The spring mechanism of a hand-operated switch sits between two parallel steel plates, each 5 mm thick. Six bolts hold the plates together, and one spacer on each bolt sets the distance.

- Distance between the plates' inner faces: 63 mm.
- Bolts: M8, through 9 mm holes in both plates.
- Clamping force: up to 17 kN per bolt.
- Swivelling blocks 62.4 long turn between the same plates, so the gap must not shrink and the ends must be square.
- Indoor air, sometimes damp.
- Yearly need: 3,600.

Length is the one dimension that matters here: the swivelling blocks have only 0.6 mm of play in total. I therefore cut the spacer from precision tube and face both ends on a lathe to 63 mm, which also makes them square.

The bore is 9 mm, the same as the plate holes, and passes the M8 bolt freely. The outside is 16 mm. That leaves π/4 x (16² − 9²) = 137 mm² of steel, so 17 kN gives 124 MPa. S235 carries this without yielding, and a harder steel would gain nothing.

Zinc plating protects it in damp rooms. There are no steps, threads or chamfers to pay for.

The part in FreeCAD (millimetres):

```python
"""Rear spacer."""

import FreeCAD as App
import Part
from FreeCAD import Vector

PLATE = 5
CENTRE_Y = 495
CHEEK_IN = 325
CHEEK_FRONT = CENTRE_Y - CHEEK_IN - PLATE
REAR_PLATE_Y = 102
REAR_BAY = CHEEK_FRONT - REAR_PLATE_Y

d = 16
bore = 9
length = REAR_BAY

result = Part.makeCylinder(d / 2, length).cut(Part.makeCylinder(bore / 2, length))
Part.show(result)
```
